- Holds a robot's cable bundle, 14 mm thick, at two points inside the stand, just before the bundle rises up the turning axis.
- All positions are from that axis at table level, x forward.
- Mounting: two ledges facing down at z = 26, each with an M6 thread, at (-18, 74) and (-18, -74).
- Cable clips: M4 screws from below at (-34, -14) and (-96, -32).
- A motor's round end, 46 mm across, centred at (-67.3, 0), reaches down to z = 24. The motor can shift 2 mm forward or back.
- The bundle needs a free way 20 mm round the axis.
- Load: the bundle's weight and its tug as it twists 170 degrees each way.
- Dry inside, with some oil mist. 1,000 a year.

A straight bar from ledge to ledge would cut into the bundle's way, and a plate running straight back would meet the motor's end, which hangs 2 mm below the ledges. So a cross bar 16 mm wide passes between the two, and one arm of the same width runs back beside the motor to the rear clip.

The bar's rear edge is at x = -42 and the motor's end at -44.3. That leaves 2.3 mm, and 0.3 mm with the motor fully forward. The arm's edge passes 1 mm beside it. The bar's front edge at x = -26 leaves the bundle its way up.

It is flat, so I laser-cut it from 4 mm S235 with no bends and zinc plate it. The clips' M4 threads are tapped straight through, which gives them 4 mm of steel and needs no nuts. Both clips can be closed from below while the stand is still open.

The model, in CadQuery:

```python
"""Clip bracket. x and y are from the turning axis; z = 0 is its underside, 22 mm above the table."""

import cadquery as cq


def both(*points):
    return [(x, s * y) for x, y in points for s in (1, -1)]


CLEARANCE = {2.5: 2.9, 3: 3.4, 4: 4.5, 5: 5.5, 6: 6.6, 10: 11}
CLIP_BRACKET_T = 4
CLIP_BRACKET_W = 16
CLIP_BRACKET_SCREWS = both((-18, 74))
BASE_CLIPS = [(-34, -14), (-96, -32)]


def oblong(x0, x1, y0, y1):
    return (
        cq.Workplane("XY")
        .center((x0 + x1) / 2, (y0 + y1) / 2)
        .rect(x1 - x0, y1 - y0)
        .extrude(CLIP_BRACKET_T)
    )


(foot, reach), (x, _), (tip, y), half = CLIP_BRACKET_SCREWS[0], *BASE_CLIPS, CLIP_BRACKET_W / 2

bracket = oblong(x - half, x + half, half - reach, reach - half).union(oblong(tip - half, x, y - half, y + half))
for s in (1, -1):
    y0, y1 = sorted((s * (reach - 3 * half), s * (reach + half)))
    bracket = bracket.union(oblong(foot - half - 4, foot + half, y0, y1))

bracket = (
    bracket.edges("|Z").fillet(5)
    .faces(">Z").workplane(origin=(0, 0, 0))
    .pushPoints(CLIP_BRACKET_SCREWS).hole(CLEARANCE[6])
    # A thread at its major diameter
    .faces(">Z").workplane(origin=(0, 0, 0))
    .pushPoints(BASE_CLIPS).hole(4)
)

result = bracket
```
